- The bearing plate on top of a portal that carries one end of a chassis, 7.5 t.
- Datum: centre of its underside; x along the vehicle, y across.
- Below, two upright plates, each 10 mm thick, run across at x ±48 to ±58. Posts close both ends at y ±470. All are S355 and welded to this part.
- Above lies a wear pad, 150 mm along x and 12 mm thick, held by M8 × 25 countersunk screws at x ±28, y ±130 and ±390.
- Two chassis rails run along x over the pad, each with a flange 70 mm wide and a load of 36.8 kN.
- Indoor use, painted with the portal.
- 60 a year.

Between the two upright plates this part spans 96 mm unsupported, and the rails press right across that gap. Thickness is the main choice.

I take 20 mm plate of S355, the steel of the plates below. Over its 150 mm length a rail puts 245 N on each millimetre. Between supports 106 mm apart the moment is 285 N·m, and on a strip as wide as the flange, 70 × 20 mm, the stress is 61 MPa.

The plate is laser-cut to 150 × 940 mm, so it backs the whole pad lengthwise and fits between the posts. It stands 17 mm over each upright plate, a ledge for the fillet weld.

Eight M8 threads hold the pad. The screws reach 13 mm into the plate, about one and a half diameters, and don't come out below.

The part in build123d (millimetres):

```python
"""Arch top."""

from build123d import *

HEAVY_T = 20
POST_Y = 520
POST_L = 150
POST_W = 100
ARCH_Y = POST_Y - POST_W / 2
LOAD_PAD_SCREWS = [(a * 28, y) for a in (1, -1) for y in (-390, -130, 130, 390)]
CUT, MIDDLE = Mode.SUBTRACT, [(0, 0)]


def panel(x0, x1, y0, y1, radius=0, mode=Mode.ADD):
    with Locations(((x0 + x1) / 2, (y0 + y1) / 2)):
        if radius:
            RectangleRounded(abs(x1 - x0), abs(y1 - y0), radius, mode=mode)
        else:
            Rectangle(abs(x1 - x0), abs(y1 - y0), mode=mode)


def holes(d, places=MIDDLE):
    with Locations(*places):
        Circle(d / 2, mode=CUT)


x0 = -POST_L / 2
x1 = POST_L / 2
y0 = -ARCH_Y
y1 = ARCH_Y
t = HEAVY_T
radius = 0
drilled = {8: LOAD_PAD_SCREWS}

with BuildPart() as plate:
    with BuildSketch():
        panel(x0, x1, y0, y1, radius)
        for d, places in (drilled or {}).items():
            holes(d, places)
    extrude(amount=t)

result = plate.part
```
